A lithium pack has to ride in a Zone 1 area inside a case that contains an explosion; the test is at 12 bar. Datum is the middle of the joint face under the lid, x across, y forward, z up, mm.

- Pack: 138 x 112 x 69, 2.3 kg, four M4 screws at x ±78, y ±35. Its cables need a bay about 20 wide beside it.
- Lid: flat, with 18 M8 screws on a rectangle of 231 x 191, six along x and five along y, and a 2.5 mm O-ring cord.
- Four posts with M8 screws at x ±136, y ±50 hold the case above a plate at z -95.
- Rear wall, z -40: threads M16 x 1.5 at x -45 and 0, M20 x 1.5 at x 45, at least 8 engaged.
- It passes an opening 312 wide whose front edge is at y 107.

The flame path must be 9.5 to any screw hole. The hull around it is wet. 40 a year.

Pressure on flat walls decides this part. The floor, 146 wide at the bottom, sees about 0.4 x 1.2 x 146² / t². At 9 mm that is 126 MPa, under the 165 at which A356-T6 yields; 7 mm would reach 209.

For 40 a year one sand pattern costs less than milling each case from a block. It asks for 1.5 degrees of draft, rounded corners and stock on the joint face. The foundry supplies the T6 temper.

The room is 190 x 150 x 78, which leaves the cables a bay of 24 to 26 on each side. Four bosses 6 high carry the pack, 3 below the lid. The side walls are 7; the rear is 11, so that spot faces still leave over 8 of thread at the entries, and the front, which has none, is drawn the same.

The flange is 28 wide and 14 thick. Its O-ring groove lies close to the room, so 9.5 remains to the screw holes and 21 to the edge. Ears on the flange reach the posts, 300 over all, which passes the opening.

The model, in build123d:

```python
"""Battery case."""

from math import radians, tan
from build123d import *

STUD_D = 6
RECEIVER_LEAD = (-45, -60)
CASE_FLANGE = (28, 14)  # width, thickness
CASE_WALL = 11  # front and rear; the entries are in the rear
CASE_DRAFT = 1.5
CASE_R = 14
CASE_BOSS = (16, 6)
CASE_SEAT = 8  # from the inner wall to the glands' spot faces
SPOT_D = 32
SEAL_GROOVE = (5, 3.4, 2)  # from the inner wall, width, depth
LID_SCREW_LINE = 20.5  # from the inner wall: beyond the groove the flame path is 21 to the edge and 9.5 to a screw hole
RESISTOR_PAD = (110, 34, 4)
PACK_ROW = -40
BATTERY = dict(room=(190, 150, 78), at=(0, 100, 165), end_wall=7, floor=9, cove=3, lid=10, ears=(136, 50), ear_hole=9, earths=[], bosses=(78, 35), pads=[], screws=(6, 5), entries={
    "receiver": (-1, RECEIVER_LEAD[0], PACK_ROW, "Cable gland"), "vent": (-1, 0, PACK_ROW, "Breather vent"), "power": (-1, 45, PACK_ROW, "Battery socket")})
ENTRY_THREAD = {"Cable gland": 16, "Breather vent": 16, "Cable gland M20": 20, "Power socket": 20, "Control socket": 20, "Battery socket": 20, "Antenna coupler": 20}
PITCH = {3: 0.5, 4: 0.7, 5: 0.8, 6: 1, 8: 1.25, 16: 1.5, 20: 1.5}
TAP_DRILL = {3: 2.5, 4: 3.3, 5: 4.2, 6: 5, 8: 6.8, 16: 14.5, 20: 18.5}
FAR = 1000
ON = (Align.CENTER, Align.CENTER, Align.MIN)


def corners(x, y, at=(0, 0)):
    return [(at[0] + i * x, at[1] + j * y) for i in (-1, 1) for j in (-1, 1)]


def facing(origin, z_dir, x_dir):
    return Plane(origin, x_dir=x_dir, z_dir=z_dir).location


def outline(points, plane=Plane.XY):
    """A sketch through corners (u, v) or rounded corners (u, v, radius)."""
    if sum(p[0] * q[1] - p[1] * q[0] for p, q in zip(points, points[1:] + points[:1])) < 0:
        points = points[::-1]
    with BuildSketch(plane) as sketch:
        Polygon(*[p[:2] for p in points], align=None)
        for u, v, radius in (p for p in points if len(p) == 3):
            fillet(sketch.vertices().sort_by_distance((u, v, 0))[0], radius)
    return sketch.sketch


def circles(points, d, plane=Plane.XY):
    with BuildSketch(plane) as sketch:
        with Locations(*points):
            Circle(d / 2)
    return sketch.sketch


def windows(points, w, h, radius, plane=Plane.XY):
    with BuildSketch(plane) as sketch:
        with Locations(*points):
            RectangleRounded(w, h, radius)
    return sketch.sketch


RESISTOR_SCREWS = [(-46, 0), (46, 0)]


def turned(points):
    """The half section of a round piece, through (diameter, z) or (diameter, z, chamfer)."""
    spots, out = [Vector(p[0] / 2, p[1]) for p in points], []
    for k, (p, spot) in enumerate(zip(points, spots)):
        ends = (spots[k - 1], spots[(k + 1) % len(spots)])
        out += [spot + (end - spot).normalized() * p[2] for end in ends] if len(p) == 3 else [spot]
    return outline([(v.X, v.Y) for v in out], Plane.XZ)


def pierce(points, d, plane=Plane.XY, depth=FAR):
    """Cuts round holes through the piece in hand, to both sides of the plane."""
    extrude(circles(points, d, plane), depth, both=True, mode=Mode.SUBTRACT)


def drill_depth(m, depth):
    """How deep the tap drill's point goes for a blind thread."""
    return depth + 3 * PITCH[m] + 0.3 * TAP_DRILL[m]


def tap(points, m, depth, place=Pos()):
    """Cuts blind tapped holes down from a face of the piece in hand."""
    core, tip = TAP_DRILL[m], -drill_depth(m, depth)
    with BuildPart(mode=Mode.PRIVATE) as hole:
        revolve(turned([(0, 0), (m, 0), (m, -depth), (core, -depth), (core, tip + 0.3 * core), (0, tip)]), Axis.Z)
    add([place * Pos(*p) * hole.part for p in points], mode=Mode.SUBTRACT)


def lid_screws(case):
    (w, d, _), (across, along) = case["room"], case["screws"]
    x, y = w / 2 + LID_SCREW_LINE, d / 2 + LID_SCREW_LINE
    return [(x * (2 * i / (across - 1) - 1), y * (2 * j / (along - 1) - 1)) for i in range(across) for j in range(along) if i in (0, across - 1) or j in (0, along - 1)]


def case_outside(case, stock=0):
    """The case's drafted outside, with machining stock on its joint face."""
    (w, d, h), (rim, t), (ear_x, ear_y) = case["room"], CASE_FLANGE, case["ears"]
    x, y = w / 2 + rim, d / 2 + rim
    side = [(x, -y, 8), *[p for e in (-ear_y, ear_y) for p in ((x, e - 15, 5), (ear_x + 14, e - 15, 12), (ear_x + 14, e + 15, 12), (x, e + 15, 5))], (x, y, 8)]
    with BuildPart() as part:
        extrude(windows([(0, 0)], w + 2 * case["end_wall"], d + 2 * CASE_WALL, CASE_R + 8, Plane.XY.offset(-t)), t - h - case["floor"], taper=CASE_DRAFT)
        fillet(faces().sort_by(Axis.Z)[0].edges(), case["cove"] + 7)
        extrude(outline(side + [(-u, -v, r) for u, v, r in side], Plane.XY.offset(-t)), t + stock, taper=-CASE_DRAFT)
        fillet(faces().filter_by(Plane.XY).filter_by_position(Axis.Z, -t - 0.1, -t + 0.1)[0].inner_wires()[0].edges(), 3)
    return part.part


def case_room(case, stock=0):
    """The cored room inside the case, less the bosses and pads on its floor."""
    (w, d, h), grow, (boss, height) = case["room"], stock * tan(radians(CASE_DRAFT)), CASE_BOSS
    with BuildPart() as part:
        extrude(windows([(0, 0)], w + 2 * grow, d + 2 * grow, CASE_R + grow, Plane.XY.offset(stock)), -h - stock, taper=CASE_DRAFT)
        fillet(faces().sort_by(Axis.Z)[0].edges(), case["cove"])
        with Locations(*[(u, v, -h) for u, v in corners(*case["bosses"])]):
            Cone(boss / 2, boss / 2 - (height + stock) / 10, height + stock, align=ON, mode=Mode.SUBTRACT)
        for pad in case["pads"]:  # this case has none
            extrude(windows([pad], *RESISTOR_PAD[:2], 5, Plane.XY.offset(-h)), RESISTOR_PAD[2] + stock, taper=5, mode=Mode.SUBTRACT)
        fillet([edge for foot in faces().sort_by(Axis.Z)[0].inner_wires() for edge in foot.edges()], 3)
    return part.part


def entry_seat(case, name):
    """The spot face of a threaded entry in a case's wall, with z pointing outward."""
    way, x, z, _ = case["entries"][name]
    return facing((x, way * (case["room"][1] / 2 + CASE_SEAT), z), (0, way, 0), (1, 0, 0))


def seal_line(case, grow=0):
    """The outline that a lid's seal follows."""
    (w, d, _), out = case["room"], SEAL_GROOVE[0] + grow
    return windows([(0, 0)], w + 2 * out, d + 2 * out, CASE_R + out)


case = BATTERY

outside, room, (_, width, depth) = case_outside(case), case_room(case), SEAL_GROOVE
with BuildPart() as part:
    add(outside)
    add(room, mode=Mode.SUBTRACT)
    with BuildSketch():
        add(seal_line(case, width / 2))
        add(seal_line(case, -width / 2), mode=Mode.SUBTRACT)
    extrude(amount=-depth, mode=Mode.SUBTRACT)
    pierce(lid_screws(case), 8, depth=CASE_FLANGE[1])
    pierce(corners(*case["ears"]), case["ear_hole"])
    if case["earths"]:
        pierce(case["earths"], STUD_D)
    tap(corners(*case["bosses"]), 4, 7, Pos(0, 0, CASE_BOSS[1] - case["room"][2]))
    for pad in case["pads"]:
        tap(RESISTOR_SCREWS, 4, 7, Pos(*pad, RESISTOR_PAD[2] - case["room"][2]))
    for name, (*_, fitting) in case["entries"].items():
        seat = Plane(entry_seat(case, name))
        extrude(circles([(0, 0)], SPOT_D, seat), 5, mode=Mode.SUBTRACT)
        pierce([(0, 0)], ENTRY_THREAD[fitting], seat, 14)  # M16 and M20 x 1.5, over 8 engaged

result = part.part
```
